An electric screwdriver floats 12 mm up and down on a small rail, and this part carries it. Origin: driver axis at its shoulder; y to the back, z up.
- Driver: 32 mm body above z 0, a 24 mm ring below. A cap clamps it from the front, M4 at x ±21.5, z 9.
- Guide block, 20 wide: face y 25, M3 threads 3 deep at x ±7.5, z -5.5 and 10.5.
- Nozzle holder: rear face y 19, x ±7: M3 at z -35, 3 mm pins at z -29.5.
- Spring rod M4 at x -20, y 30; the spring, 8 across, sits at z 0. A fixed post at x 20, y 30 stops the float from above.
- Depth switch M5 x 0.5 at x 20, z -8, facing a fixed plate at y 35.
- Torque 1.2 N m; 43 N up at the nozzle. Driver and nozzle must stay in line. 300 a year.

Driver and nozzle stay in line only if one piece holds both, so clamp, lugs and tongue are milled from a single block of 6061-T6.

The rear half of the clamp is a 32 mm cradle 18 mm high, ending 0.5 mm behind the axis so that the cap can pull tight. Under it a 2 mm floor with a 26 mm hole forms a ledge: the driver's shoulder stands on it, and its ring passes with 1 mm to spare. The driver goes back to the same height each time.

Screws to the guide block are sunk from the front and leave 3.5 mm, so an M3 x 6 enters 2.5 mm of the 3 mm thread.

Two lugs reach back beside the guide block, 4 mm clear of it. One takes the rod and spring, the other the switch and the stop. The tongue is 24 x 6 mm. With 43 N acting 22 mm ahead of its middle, the stress across its screw holes is about 9 MPa.

CAD program (CadQuery, mm):

```python
"""Float slide. The rear half of the driver's clamp with its ledge, a lug for the spring, one for the stop post and the depth switch, and a tongue for the nozzle."""

import cadquery as cq

BOTH = (-1, 1)
PITCH = {3: 0.5, 4: 0.7, 5: 0.8, 8: 1.25}  # ISO coarse threads
TAP_DRILL = {3: 2.5, 4: 3.3, 5: 4.2, 8: 6.8}
CLEAR = {3: 3.4, 4: 4.5, 5: 5.5, 8: 9}
COUNTERBORE = {3: 6, 4: 8, 5: 10, 8: 14}
PEG_SLIP = 3.03
GUIDE = {9: (10, 2, 20, 39.9, 29.9, 16, 15, 3), 12: (13, 3, 27, 34.7, 21.7, 15, 20, 3.5), 15: (16, 4, 32, 42.1, 26.7, 20, 25, 4)}
SWITCH_L = 25
SWITCH_GAP = 0.6
TOOL_Y = 317
FLOAT_Z = 363.5
FLOAT_T = 6
FLOAT_Y = TOOL_Y - GUIDE[9][0]
ROD_X = 20
ROD_Y = 312
LUG_H = 13
BIT_Y = 282
DRIVER_D = 32
DRIVER_Z = 361
DEPTH_Z = DRIVER_Z - 8  # the depth switch looks into a hole of the tool plate, and passes its edge at half the float
LEDGE_H, LEDGE_D = 2, 26  # the driver's shoulder stands on it
GRIP_W = 52
GRIP_H = 18
GRIP_GAP = 0.5
GRIP_SCREW_X = 21.5
HOLDER_Z = 322
HOLDER_W = 24
HOLDER_SCREW_X = 7
HOLDER_SCREW_Z = 4
HOLDER_PEG_Z = 9.5


def upright(y, z=0):
    """A workplane at the depth y, from which holes run to the back."""
    return cq.Workplane("XZ", origin=(0, y, z))


def holder_holes(z):
    """The pair of screws or of pins between tongue and nozzle holder, at the height z of the piece that is drilled."""
    return [(s * HOLDER_SCREW_X, z) for s in BOTH]


back, w, foot = FLOAT_Y - BIT_Y, GRIP_W / 2, HOLDER_Z - DRIVER_Z
tongue = HOLDER_W / 2
along, across = GUIDE[9][5:7]

outline = [
    (-w, GRIP_H),
    (w, GRIP_H),
    (w, -LUG_H),
    (tongue, -LUG_H),
    (tongue, foot),
    (-tongue, foot),
    (-tongue, -LUG_H),
    (-w, -LUG_H),
]
plate = (
    upright(back)
    .polyline(outline)
    .close()
    .extrude(FLOAT_T)
    .edges("|Y")
    .edges(cq.selectors.BoxSelector((-tongue - 1, 0, -LUG_H - 1), (tongue + 1, back, -LUG_H + 1)))
    .fillet(5.5)
)
grip = cq.Workplane("XY", origin=(0, GRIP_GAP, -LEDGE_H)).box(
    GRIP_W, back - GRIP_GAP, GRIP_H + LEDGE_H, centered=(True, False, False)
)
lugs = (
    cq.Workplane("XY", origin=(0, back, -LUG_H))
    .pushPoints([(s * (14 + w) / 2, 0) for s in BOTH])
    .box(w - 14, TOOL_Y - BIT_Y - SWITCH_GAP - back, LUG_H, centered=(True, False, False))
)

slide = (
    plate.union(grip)
    .union(lugs)
    # seat of the driver
    .copyWorkplane(cq.Workplane("XY", origin=(0, 0, GRIP_H)))
    .cboreHole(LEDGE_D, DRIVER_D, GRIP_H, GRIP_H + LEDGE_H)
    # screws of the guide carriage
    .copyWorkplane(upright(0, FLOAT_Z - DRIVER_Z))
    .rarray(across, along, 2, 2)
    .cboreHole(CLEAR[3], COUNTERBORE[3], back - 3.5, back)
    # blind threads of the clamp
    .copyWorkplane(upright(GRIP_GAP))
    .pushPoints([(s * GRIP_SCREW_X, GRIP_H / 2) for s in BOTH])
    .cboreHole(TAP_DRILL[4], 4, 11, 11 + 2 * PITCH[4])
    # screws and pins of the nozzle holder
    .copyWorkplane(upright(back - FLOAT_T))
    .pushPoints(holder_holes(foot + HOLDER_SCREW_Z))
    .hole(CLEAR[3], FLOAT_T)
    .copyWorkplane(upright(back - FLOAT_T))
    .pushPoints(holder_holes(foot + HOLDER_PEG_Z))
    .hole(PEG_SLIP, FLOAT_T)
    # threads in the lugs
    .copyWorkplane(cq.Workplane("XY"))
    .pushPoints([(-ROD_X, ROD_Y - BIT_Y)])
    .hole(4, LUG_H)
    .copyWorkplane(upright(back - FLOAT_T))
    .pushPoints([(ROD_X, DEPTH_Z - DRIVER_Z)])
    .hole(5, SWITCH_L)
)

result = slide
```
